- Label that shows the ratings of a 63 A, 400 V tap-off box to a fitter on a ladder.
- It lies on the flat, powder-coated steel front of the box. Datum: middle of the box's underside; x across, z up, in mm.
- The flat runs from z 5 to z 59.5. A lip above it is where the fitter's fingers pull the box off.
- Two holes for M32 glands, 32.5 across, are centred at x ±71.5, z 24.
- Workshop air, dust, splashes and wiping; no load.
- One on every box: 10,000 a year.

The gland holes leave 110.5 mm between their edges. The label is 98 mm wide, so it can sit centrally with 6.25 mm to each hole. Its height of 36 mm, out of the 54.5 available, leaves room for fingers under the lip.

It is polyester film, 0.25 mm thick, die-cut and glued on. Film lies flat on the painted sheet, does not rust when splashed, and needs no holes through a front that has to stay sealed. The corners have a radius of 1 mm, because a sharp corner is the first to lift when the box is wiped.

CAD program (FreeCAD, mm):

```python
"""Rating plate.

Origin: middle of the glued back; x across, y up the box, z out of its front.
On the box this point lies at x 0, z 27.5 from the brief's datum.
"""

import FreeCAD as App
import Part
from FreeCAD import Vector

LABEL = (98, 36, 0.25)
CORNER_R = 1

length, width, thickness = LABEL

plate = Part.makeBox(length, width, thickness, Vector(-length / 2, -width / 2, 0))
corners = [e for e in plate.Edges if abs(e.BoundBox.ZLength - thickness) < 1e-3]
plate = plate.makeFillet(CORNER_R, corners)

result = plate
Part.show(result)
```
